Fingers can reach into a belt housing round the outside of a clear-topped tunnel that covers the belt. Please close that space. It must come out with the tunnel. Heights are from the floor, x from the cart's centre line.

At this station the tunnel's outside runs from x = −65 to 102 mm and from 358 to 389 mm high, and its inside must stay open. The guard's inner faces are at x = ±123 mm down to 385 mm, and its roof is at 431 mm. Lower down, side panels stand at x = ±131 mm. The floor is at 351 mm, with two screw heads 3.3 mm high at x = ±116 mm.

No opening may exceed 12 mm. There is no load but a prodding finger. We build five a year.

A soft piece suits a gap between sheet parts that never sit quite true, so this is firm foam, cut by laser from 20 mm sheet. The thickness lets it stand by itself and gives its edge enough area to be glued to the tunnel's roof. It then lifts out with the tunnel.

The outline is an arch. Its opening runs from x = −67 to 103 mm and is 31 mm high, so it rests on the tunnel and clears the sides by a few millimetres. The outer edges are at ±121 mm, 2 mm inside the guard, and the top is 4 mm under the roof, so the guard drops over it without dragging.

The feet end 7 mm above the floor, which clears the screw heads. The widest opening left is 10 mm, beside the lower panels.

CAD program (build123d, mm):

```python
"""Foam baffle. It shuts the guard round the nip cover. Drawn flat: its x is the cart's, its y the height."""

import math
from build123d import *

PIPE_D = 28
TOP_Z = 326
DECK_T = 8
DECK_Z = TOP_Z + PIPE_D // 2 + DECK_T
PITCH = 8
BELT_TEETH = 238
BIG_TEETH = 78
SMALL_TEETH = 26
BIG_R, SMALL_R = BIG_TEETH * PITCH / (2 * math.pi), SMALL_TEETH * PITCH / (2 * math.pi)
SPAN = (BELT_TEETH - (BIG_TEETH + SMALL_TEETH) / 2) * PITCH / 4
SPAN += math.sqrt(SPAN ** 2 - (BIG_R - SMALL_R) ** 2 / 2)  # from the yaw axis to the motor's
BELT_SLANT = math.asin((BIG_R - SMALL_R) / SPAN)
DRIVE_ANGLE = 87
SKIRT_R = 110
SKIRT_T = 10
SKIRT_H = 28
NIP_COVER_T = 3
FOAM_T, BAFFLE_Y, BAFFLE_GAP = 20, 362, 2
STOP_PLATE_T = 10
PILLAR_L = 80
CHANNEL_T = 3
CHANNEL_TOP = DECK_Z + CHANNEL_T
GUARD_T = 2
GUARD_W = 250
GUARD_TOP = CHANNEL_TOP + PILLAR_L + GUARD_T
SIDES = (-1, 1)


def polar(r, angle):
    return r * math.cos(math.radians(angle)), r * math.sin(math.radians(angle))


def turned_by(angle, x, y):
    return polar(math.hypot(x, y), angle + math.degrees(math.atan2(y, x)))


RUN_ANGLES = {s: DRIVE_ANGLE - s * math.degrees(BELT_SLANT) for s in SIDES}
SKIRT_Z = DECK_Z + STOP_PLATE_T

half, top = GUARD_W / 2 - GUARD_T - BAFFLE_GAP, GUARD_TOP - GUARD_T - 2 * BAFFLE_GAP
right, left = (round(turned_by(RUN_ANGLES[s], BAFFLE_Y - SKIRT_T - s * SKIRT_T, s * (SKIRT_R + SKIRT_T / 2 + BAFFLE_GAP))[0]) for s in SIDES)
with BuildPart() as baffle:
    with BuildSketch():
        Polygon((-half, SKIRT_Z), (left, SKIRT_Z), *[(x, SKIRT_Z + SKIRT_H + NIP_COVER_T) for x in (left, right)], (right, SKIRT_Z), (half, SKIRT_Z), (half, top), (-half, top), align=None)
    extrude(amount=FOAM_T)

result = baffle.part
```
